After its labels are peeled off, a 102 mm wide paper liner runs down the front of a printer and under the machine's base. Design the piece that leads it past the base plate's front edge.

- Base plate: 6 mm thick, straight front edge. Two M4 threads lie 10 mm behind the edge and 100 mm apart, centred on the liner.
- Above: the liner leaves the front of a 12 mm rod whose axis is 6 mm behind the edge and 93 mm above the plate's top.
- Below: it goes to the front of a 20 mm roller whose axis is 12 mm behind the edge and 38 mm below the plate's top.
- Liner tension up to 24 N, speed up to 250 mm/s.
- The liner must not tear, wander onto a corner or touch a screw.
- Yearly need: 150.

A straight line from rod to roller runs into the plate's edge, so the liner has to be carried round it. The guide is an angle section that hooks over the edge. It has 6 mm of metal on top and 6 mm in front, and the front leg reaches 12 mm below the plate's top, past its lower corner.

The liner touches only the front face and its two corners, each rounded to 3 mm. At 145 mm long, the guide leaves more than 20 mm beyond the liner on each side, so the paper never meets an end.

The top leg runs 20 mm back over the plate and takes two countersunk M4 screws, flush and behind the liner's path. Because the leg sits against the plate's edge, it locates itself square to the web.

It is milled from 6061 and anodised, which gives the paper a hard, smooth surface. At this volume an extrusion die would not pay.

CAD program (FreeCAD, mm):

```python
"""Liner guide."""

import FreeCAD as App
import Part
from FreeCAD import Vector

GUIDE_L, GUIDE_W, GUIDE_T, GUIDE_DROP, GUIDE_R, GUIDE_SCREWS = 145, 26, 6, 12, 3, [(-50, 10), (50, 10)]
CLEARANCE = {3: 3.4, 4: 4.5, 5: 5.5, 6: 6.6, 8: 9, 10: 11}
SINK_RATIO = 2.24  # ISO 10642


def countersink(size, depth, spot):
    drill = Part.makeCylinder(CLEARANCE[size] / 2, depth, spot - Vector(0, 0, depth))
    sink = (SINK_RATIO * size - CLEARANCE[size]) / 2
    cone = Part.makeCone(CLEARANCE[size] / 2, SINK_RATIO * size / 2, sink, spot - Vector(0, 0, sink))
    return drill.fuse(cone)


corners = [(0, 0), (GUIDE_W - GUIDE_T, 0), (GUIDE_W - GUIDE_T, GUIDE_T), (-GUIDE_T, GUIDE_T),
           (-GUIDE_T, -GUIDE_DROP), (0, -GUIDE_DROP)]
outline = Part.makePolygon([Vector(-GUIDE_L / 2, y, z) for y, z in corners + corners[:1]])
part = Part.Face(outline).extrude(Vector(GUIDE_L, 0, 0))

# the two long edges of the back face
back_edges = [e for e in part.Edges
              if abs(e.CenterOfMass.x) < 0.01 and abs(e.CenterOfMass.y + GUIDE_T) < 0.01]
part = part.makeFillet(GUIDE_R, back_edges)

part = part.cut([countersink(4, GUIDE_T, Vector(x, y, GUIDE_T)) for x, y in GUIDE_SCREWS])

result = part.removeSplitter()
Part.show(result)
```
